A robot carriage drives itself along a row of gear racks under a steel box beam. The pinion pushes the racks sideways, and something must hold their backs in one straight line.

Datums are the beam's underside and its centre line.
- The racks' backs lie 76 mm from the centre line. The row is 3,770 mm long.
- The racks seat on a pad 9.2 mm below the underside. The pad's edge stops 0.3 mm short of the line of the racks' backs.
- The beam's underside is flat out to 101 mm from the centre line.
- The sideways push is 950 N at the pinion, which may stand anywhere along the row.

The beam is of weldable steel. It is welded, stress relieved and then ground; no mill here takes its length. 150 a year.

Pad and shoulder would be one milled step if a machine could take 3.8 m. None can, so the shoulder is a bar of its own: bright S235 flat, 12.7 × 9.525 mm, sawn to 3,770 mm and welded beside the pad.

It stands 12.7 mm off the beam, which leaves 3.5 mm above the pad for the racks to lean on. Spread over only 28 mm of length, 950 N gives 950 / (28 × 3.5) = 10 MPa.

Welding bends a thin bar, so the true face is made afterwards. The upper 3.5 mm is ground back by 0.3 mm to the line of the racks. Below that the bar keeps its drawn face, which meets the edge of the pad. The back of the bar ends about 85 mm from the centre line, still on the flat.

CAD program (CadQuery, mm):

```python
"""Rack shoulder, drawn upside down: z = 0 is the beam's underside and +z points down, away from the beam.
y = 0 is the line of the racks' backs, with the beam's centre line 76 mm toward +y; x = 0 is the middle of the row."""

import math
import cadquery as cq

RACK_SHOULDER = (12.7, 9.525)
SKIM = 0.3
RACKS = 4
RACK_M = 3
RACK_TEETH = 100
RACK_PITCH = math.pi * RACK_M
RACK_L = RACK_TEETH * RACK_PITCH
RACK_PAD_T = 9.2

length = RACKS * RACK_L
size = RACK_SHOULDER
pad = RACK_PAD_T

# no mill takes the beam's length, so pad and shoulder are two bars
high, wide = size
result = (
    cq.Workplane("YZ")
    .workplane(offset=-length / 2)
    .polyline([(SKIM, 0), (SKIM, pad), (0, pad), (0, high), (SKIM - wide, high), (SKIM - wide, 0)])
    .close()
    .extrude(length)
)
```
